Operators of a motion platform need an emergency stop at hand height outside the fence. The column between its floor plate and its head plate is to be designed.

- Floor plate 10 mm thick.
- Head plate, enclosure and button together add 94 mm above the column.
- Button between 0.9 and 1.2 m above the floor.
- 300 N sideways at the button, from any side.
- The button's 7 mm lead comes down through the middle of the head plate and leaves near the floor. It must be protected on the way and where it comes out.
- A cable gland 22 mm across and 25 mm long hangs from the enclosure into the column's top.
- Indoors, painted; 20 a year.

The lead wants a hollow column, so it is a box section in S235, sawn to length. 950 mm puts the button at 10 + 950 + 94 = 1,054 mm, near the middle of the range.

The section is 40 x 40 x 4 mm. Its 32 mm inside takes the 22 mm gland with room to spare. 300 N at the button bends the foot with 313 N m, which is about 56 MPa if the push is square to a wall and 71 MPa if it comes cornerwise.

The lead leaves through a 12 mm hole in one wall, sized for a grommet with a 7 mm bore. The hole is 50 mm up, clear of the weld at the foot. It weakens that wall, so the highest stress is here: up to about 79 MPa over the section that is left, with the push cornerwise. At the hole's edge it peaks at about three times the 54 MPa of a whole wall, some 160 MPa, still below the steel's 235. At the button's height the post gives about 5 mm under this load, which is stiff enough for a button.

The part in build123d (millimetres):

```python
"""Stop post."""

from build123d import *

POST_SIDE, POST_SECTION, POST_LENGTH = 40, (4, 8), 950
GROMMET_HOLE = 12
GROMMET_Z = 50


def face_at(origin, normal, x_dir=(0, 0, 1)):
    return Plane(origin, x_dir=x_dir, z_dir=normal)


GROMMET = face_at((-POST_SIDE / 2, 0, GROMMET_Z), (-1, 0, 0))

wall, corner = POST_SECTION
with BuildPart() as post:
    with BuildSketch():
        RectangleRounded(POST_SIDE, POST_SIDE, corner)
        RectangleRounded(POST_SIDE - 2 * wall, POST_SIDE - 2 * wall, corner - wall, mode=Mode.SUBTRACT)
    extrude(amount=POST_LENGTH)
    with Locations(GROMMET):
        Hole(GROMMET_HOLE / 2, wall)

result = post.part
```
